Before ferrite blanks enter a pair of feed tyres, a gate must stop any that stands too high; it also carries the wedge that keeps fingers out of the upper tyre's nip. Take z from the top of the finished work, y from its middle, and x from the centre of the gate's post, toward the coming blanks. The post's face is at y = -50, with upright slots for M8 screws at x = 8, z = 84, 119 and 154, which allow 6 mm of setting each way. The wedge's back lies at x = -1; it is 42 mm wide, from z = 2 to 84.5, with M6 threads at y = 0, z = 50 and 72. A cabinet begins at z = 192. The work is 48 mm wide. A jammed belt can push with 14 N m on a 38 mm radius, about 370 N. Coolant splashes here. Build 40 a year.

Two jobs share one block: a toe near the work, and a flat back for the wedge. It is milled from aluminium 6061-T6 plate and anodised against the splash; at 40 a year this needs no tooling.

The toe's underside lies 2 mm above the finished work. Toward the belt it rises to 7 mm over a length of 17, so a blank with its nose up is pressed level, while a higher one meets the upright face and stops. The block reaches from the post to y = 25, across the full width of the work.

The upright part is 19 mm thick. A push of 370 N at the toe gives about 28 N m at the lowest post screw; over 75 x 19 mm of metal that is 6 MPa.

Three M8 threads, 18 mm deep, hold it to the post. The wedge's screws pass right through from the belt side.

The model, in build123d:

```python
"""Gate. Stops a blank that stands too high, and carries the wedge that fills the upper tyre's nip."""

import math
from build123d import *

WORK_RO = 50
WORK_Z = 798  # centre of the work's outer arc, above the floor
CROWN = WORK_Z + WORK_RO
BED_W = 100
GATE_W = 36
GATE_TOP = 1021
GATE_SCREWS_Z = (932, 967, 1002)
GATE_FACE, GATE_SCREW_X = -1, 8
WEDGE_SCREWS_Z = (50, 72)
G18, G14, G38, G12 = 9.73, 13.16, 16.66, 20.96
PITCH = {4: 0.7, 5: 0.8, 6: 1, 8: 1.25, 10: 1.5, 12: 1.75, 16: 2, 20: 2.5, G18: 0.907, G14: 1.337, G38: 1.337, G12: 1.814}
CLEAR = {4: 4.5, 5: 5.5, 6: 6.6, 8: 9, 10: 11, 12: 13.5, 16: 17.5}
ADD, CUT = Mode.ADD, Mode.SUBTRACT
RIGHT = (1, 0, 0)
REAR = (0, 1, 0)
UP = (0, 0, 1)
CENTRE = [(0, 0)]


def ends(span):
    return sorted(span) if isinstance(span, (tuple, list)) else (-span / 2, span / 2)


def across(axis, level):
    """The plane across an axis at that level, and the way of the axis."""
    return {"x": (Plane.YZ.offset(level), RIGHT), "y": (Plane.XZ.offset(-level), REAR), "z": (Plane.XY.offset(level), UP)}[axis]


def outline(corners):
    """A sketch through corners (u, v) or (u, v, radius)."""
    with BuildSketch(mode=Mode.PRIVATE) as sketch:
        with BuildLine():
            Polyline([c[:2] for c in corners], close=True)
        make_face()
        for u, v, radius in (c for c in corners if len(c) == 3 and c[2]):
            fillet(sketch.vertices().sort_by_distance((u, v, 0))[0], radius)
    return sketch.sketch


def pull(sketch, axis, span, mode=ADD):
    low, high = ends(span)
    plane, way = across(axis, low)
    add(extrude(plane * sketch, high - low, dir=way, mode=Mode.PRIVATE), mode=mode)


def prism(axis, corners, span, mode=ADD):
    pull(outline(corners), axis, span, mode)


def rounds(axis, d, span, at=CENTRE, mode=ADD):
    with BuildSketch(mode=Mode.PRIVATE) as sketch, Locations(*at):
        Circle(d / 2)
    pull(sketch.sketch, axis, span, mode)


def holes(axis, d, span, at=CENTRE):
    rounds(axis, d, span, at, CUT)


def tapped(axis, m, face, depth, at=CENTRE):
    """Blind threads from a face; a negative depth runs against the axis. The drill goes three pitches further."""
    holes(axis, m, (face, face + depth), at)
    holes(axis, round(m - PITCH[m], 1), (face, face + depth + math.copysign(3 * PITCH[m], depth)), at)


top, back = GATE_TOP - CROWN - 4, GATE_W / 2
with BuildPart() as part:
    prism("y", [(GATE_FACE, 2), (25, 2), (42, 7), (42, 22), (back, 36, 10), (back, top), (GATE_FACE, top)], (-BED_W / 2, 25))
    tapped("y", 8, -BED_W / 2, 18, [(GATE_SCREW_X, z - CROWN) for z in GATE_SCREWS_Z])
    holes("x", CLEAR[6], (GATE_FACE, back), [(0, z) for z in WEDGE_SCREWS_Z])

result = part.part
```
